A pool cleaner's handle rides on two slides, and each is held in one of three positions by a sprung detent, which is this part; 60,000 are wanted yearly. Take the floor of a notch as zero. The notches are 42 apart in an ASA rail, 2.5 deep, with a floor 3.2 wide and flanks at 45 degrees. The slide is of acetal and has a round hole that begins 3 from the notch floor, 8.75 wide, and narrows to 8.3 at its end, at 24.5. In it sits a spring, 5 in outside diameter and 20 long when fitted, which pushes with about 18 N at rest and 29 N when the detent is lifted. The owner moves the handle by hand. It all works wet, with no grease.

It has to slide freely in a wet acetal hole and ride over an ASA rail. Acetal would be the natural choice, but on acetal and without grease it wears and sticks, so the detent is to be of PBT, which slides well on acetal. It is injection-moulded as a simple turned shape and parted at its open end.

The nose has a 3 mm flat and a cone of about 44 degrees, 2.5 high, so it fills the notch to within 0.1 a side at the floor and adds little rattle of its own. The sloping flanks let a firm push on the handle lift the detent; no button is needed.

The body is 8 mm in diameter and 14 long. Eleven of those millimetres lie inside the slide's hole, which limits the tilt when the detent is pushed sideways. The play is 0.9 at the hole's mouth and 0.5 at the detent's open end, so it can tilt by (0.9 + 0.5) / 2 / 11, nearly 4 degrees, and the handle can shift about 0.7 mm either way.

A blind bore of 5.4 to 5.6 takes the spring. Its floor is 4.5 from the nose: with the hole ending at 24.5, that gives the spring its fitted 20 mm and leaves solid plastic behind the nose.

CAD program (CadQuery, mm):

```python
"""Handle latch. z = 0 is its nose."""

import cadquery as cq

END_X = 153
DETENT_D = 8
DETENT_H = 2.5
DETENT_SEAT_X = END_X + 4.5

seat = DETENT_SEAT_X - END_X
latch = (
    cq.Workplane("XZ")
    .polyline([(0, 0), (1.5, 0), (DETENT_D / 2 - 0.1, DETENT_H), (DETENT_D / 2, 14), (2.8, 14), (2.7, seat), (0, seat)])
    .close()
    .revolve(360, (0, 0, 0), (0, 1, 0))
)

result = latch
```
